- An intermediate gear of a steering servo, needed 200,000 times a year. It also carries any push on the output shaft down into the case.
- Datum: underside of the input teeth, z = 0.
- Axle: 1.4 mm brass shaft, which itself turns up to 95° each way.
- Support below: part of a 3.5 mm ring at z = -0.05. The output gear's hub rests above at z = 4.1.
- Driver: 11 teeth, module 0.2, 2.76 mm over the tips, z = -0.45 to 1.6.
- Driven wheel: 32 teeth, module 0.28, 9.25 mm over the tips, z = 1.65 to 3.65.
- Both mates share one axis, 6.0 mm away. Pressure angle 20°.
- Steps: 4.45 to 1 in, 2.91 to 1 out.
- Room: 10.4 mm across. 817 rpm; 18 N mm at stall. Greased.

Torque has grown to 18 N mm here, so I use acetal, which also keeps its size in damp air better than nylon. The steps ask for 49 teeth in and 11 out, moulded in one piece.

The input wheel is 10.0 mm over the tips, which leaves 0.2 mm of room on each side. Its 1.2 mm face is solid, as it is thin enough to mould without coring.

The output teeth are coarser, at module 0.28, because they pass 18 / 1.54 = 12 N. Between their roots and the 1.45 mm bore, 0.58 mm remains.

The pinion runs on up to z = 4.05, past its mate, so that its end face can carry the output gear. A push then travels straight down through this gear to the ring below, and not onto the shaft's end. The gate's scar is sunk 0.25 mm into the underside, off the running face.

The part in CadQuery (millimetres):

```python
"""Second gear."""

from math import acos, cos, hypot, pi, radians, sin, sqrt, tan
import cadquery as cq

SHORT_LEAD = 0.2
DECK_TOP = -1.0
IDLER_CENTRES = 6.0
MOTOR_CENTRES = 5.6


class Mesh:
    def __init__(self, module, pinion, wheel, centres, face, shift, pinion_d, wheel_d):
        self.module = module
        self.pinion = pinion
        self.wheel = wheel
        self.centres = centres
        self.face = face
        self.shift = shift
        self.pinion_d = pinion_d
        self.wheel_d = wheel_d


SWELL = 0.04  # the first mesh is nylon, and is cut for centres so much closer than its axles: it grows into them in room air
MESHES = [Mesh(0.2, 9, 47, MOTOR_CENTRES - SWELL, 0.8, 0.5, 2.36, 9.52), Mesh(0.2, 11, 49, IDLER_CENTRES, 1.2, 0.45, 2.76, 10.0),
          Mesh(0.28, 11, 32, IDLER_CENTRES, 2.0, 0.3, 3.8, 9.25), Mesh(0.32, 9, 28, IDLER_CENTRES, 4.2, 0.45, 3.75, 9.5)]
PRESSURE_ANGLE = 20
BACKLASH, TIP_ROOM = 0.1, 0.25  # in modules
RUN_PLAY = 0.05  # on the diameter of each gear's bore and of the axles' guides; these core pins hold 0.02
END_PLAY = 0.05
DECK_GAP, WHEEL_GAP = 0.25, 0.45  # the pinions space the wheels; end play and tilt leave 0.1 of that gap
GEAR_1_Z = DECK_TOP + DECK_GAP
GEAR_2_Z = GEAR_1_Z + MESHES[0].face + WHEEL_GAP
GEAR_3_Z = GEAR_2_Z + MESHES[1].face + WHEEL_GAP
OUTPUT_Z = GEAR_3_Z + MESHES[2].face + WHEEL_GAP
GATE_X, GATE_DIMPLE_D, GATE_DIMPLE_H = 2.3, 1.2, 0.25  # the gate's scar lies below the wheel's face
POT_SHAFT_D = 1.4


def polar(r, angle):
    return r * cos(angle), r * sin(angle)


def involute(angle):
    return tan(angle) - angle


def radii(mesh, wheel):
    """Root and tip radius of a mesh's wheel or pinion."""
    own, mate = (mesh.wheel_d, mesh.pinion_d) if wheel else (mesh.pinion_d, mesh.wheel_d)
    return mesh.centres - mate / 2 - TIP_ROOM * mesh.module, own / 2


def toothing(mesh, wheel, toward):
    """Involute teeth with fully rounded roots. A pinion points a tooth, and a wheel a gap, at its mate, which lies at the angle toward."""
    teeth, mate_teeth = (mesh.wheel, mesh.pinion) if wheel else (mesh.pinion, mesh.wheel)
    root, tip = radii(mesh, wheel)
    pressure = radians(PRESSURE_ANGLE)
    base, mate_base = (mesh.module * z / 2 * cos(pressure) for z in (teeth, mate_teeth))
    working = acos((base + mate_base) / mesh.centres)
    both_shifts = (involute(working) - involute(pressure)) * (teeth + mate_teeth) / 2 / tan(pressure)
    thickness = pi / 2 + 2 * (both_shifts - mesh.shift if wheel else mesh.shift) * tan(pressure) - BACKLASH / 2
    half = lambda r: thickness / teeth + involute(pressure) - involute(acos(min(base / r, 1)))
    foot = hypot(base, max(mesh.centres * sin(working) - sqrt(radii(mesh, not wheel)[1] ** 2 - mate_base ** 2), 0))  # the mate's tip touches no lower
    lean = acos(base / foot)
    flank = [foot + (tip - foot) * f for f in (0, 0.15, 0.4, 0.7, 1)]
    step = 2 * pi / teeth
    first = radians(toward) + 0.5 * wheel * step
    outline = cq.Workplane("XY").moveTo(*polar(foot, first - half(foot)))
    for k in range(teeth):
        middle = first + k * step
        start, end = middle + half(foot), middle + step - half(foot)
        outline = (
            outline
            .spline([polar(r, middle - half(r)) for r in flank[1:]], includeCurrent=True)
            .threePointArc(polar(tip, middle), polar(tip, middle + half(tip)))
            .spline([polar(r, middle + half(r)) for r in flank[-2::-1]], includeCurrent=True)
            .spline([polar(root, middle + step / 2), polar(foot, end)],
                    tangents=[polar(-1, start - lean), polar(1, end + lean)], includeCurrent=True)
        )
    return outline.close()


stage = 1
height = OUTPUT_Z - END_PLAY - GEAR_2_Z
axle = POT_SHAFT_D
wheel_toward = 0
pinion_toward = 0

face = MESHES[stage].face
bore = axle + RUN_PLAY
wheel = toothing(MESHES[stage], True, wheel_toward).extrude(face)
pinion = toothing(MESHES[stage + 1], False, pinion_toward).extrude(height - face).translate((0, 0, face))
lead = cq.Solid.makeCone(bore / 2 + SHORT_LEAD, bore / 2, SHORT_LEAD)
dimple = cq.Solid.makeCone(GATE_DIMPLE_D / 2, GATE_DIMPLE_D / 2 - GATE_DIMPLE_H, GATE_DIMPLE_H, pnt=cq.Vector(GATE_X, 0, 0))
gear = (
    wheel.union(pinion)
    .cut(cq.Workplane("XY").circle(bore / 2).extrude(height))
    .cut(cq.Workplane(obj=lead))
    .cut(cq.Workplane(obj=dimple))
)

result = gear
```
